- Needed: 40 a year, to hold the servo motor of a robot's lift upright over its belt, shaft down.
- Datum: motor shaft axis and the floor it stands on; x points to the driven shaft.
- Motor: 60 mm square, 1.7 kg, pilot 50 mm, four M4 screws on a 70 mm circle, put in from the motor's side. The middle of its belt runs 23 mm below its flange.
- Driven shaft at x = 74.4 mm; its belt runs 18 mm above the floor. The belt is 10 mm wide, and the motor's pulley 36 mm across.
- Floor: four M5 threads, 40 mm apart in x and 74 mm across.
- The belt must be tensioned and changed by moving the motor in x.
- Belt pull: up to 190 N.
- A clip for the motor's cable needs an M3 thread on one side.
- Dry cleanroom air.

Belt height and motor fix the height: 18 + 23 = 41 mm from floor to flange. I mill a bridge from one block of 6061, 62 × 86 mm, so top and feet stay parallel and the belt runs true.

An arch 60 mm wide and 33 mm high passes right through in x. It clears the 36 mm pulley and lets the belt out toward the driven shaft. Two legs of 13 mm remain, under a top 8 mm thick. The top has the 50 mm pilot bore and four M4 threads.

Four long screws run down through the legs to the floor. Their holes are slots with 4 mm of travel along x, so the whole stool slides to tension the belt. The pull is only 190 N, which the friction of four M5 screws holds easily.

The cable clip's M3 thread is in the outside of one leg, 8 mm below the top.

The model, in CadQuery:

```python
"""Lift motor stool, about the motor's axis. z = 0 is the top, where the motor's flange sits; the floor lies at z = -41.

LIFT_BELT_Z counts from the underside of the floor plate, which is FOOT_T thick.
"""

import cadquery as cq

LEAD_IN = 0.5
FOOT_T = 18
M3, M3_PITCH = 3, 0.5
M5_CLEAR = 5.5
MOTOR_PILOT, MOTOR_CIRCLE, MOTOR_SCREW = 50, 70, 4
BELT_OFF = 23  # middle of the belt from a 60 mm motor's flange
LIFT_BELT_Z = 36
STOOL_L, STOOL_W, STOOL_ARCH, STOOL_HOLES, MOTOR_PLATE_T, SLOT_PLAY = 62, 86, 60, (40, 74), 8, 4
LIFT_STOOL_H = LIFT_BELT_Z + BELT_OFF - FOOT_T
TIE_HOLE_DEPTH = 7


def motor_stool(height):
    arch = (
        cq.Workplane("XY", origin=(0, 0, -height))
        .rect(STOOL_L, STOOL_ARCH)
        .extrude(height - MOTOR_PLATE_T)
    )
    return (
        cq.Workplane("XY")
        .rect(STOOL_L, STOOL_W)
        .extrude(-height)
        .edges("|Z")
        .fillet(3)
        .cut(arch)
        # motor seat, with a lead-in at its mouth
        .pushPoints([(0, 0)])
        .cskHole(MOTOR_PILOT, MOTOR_PILOT + 2 * LEAD_IN, 90)
        .polarArray(MOTOR_CIRCLE / 2, 45, 360, 4)
        .hole(MOTOR_SCREW)
        # tension slots
        .rarray(*STOOL_HOLES, 2, 2)
        .slot2D(SLOT_PLAY + M5_CLEAR, M5_CLEAR)
        .cutBlind(-height)
    )


stool = motor_stool(LIFT_STOOL_H)

# blind tapped hole for a tie mount
tie_face = cq.Workplane("XZ", origin=(0, STOOL_W / 2, -MOTOR_PLATE_T))
thread = tie_face.circle(M3 / 2).extrude(TIE_HOLE_DEPTH)
core = tie_face.circle((M3 - M3_PITCH) / 2).extrude(TIE_HOLE_DEPTH + 3 * M3_PITCH)

result = stool.cut(thread).cut(core)
```
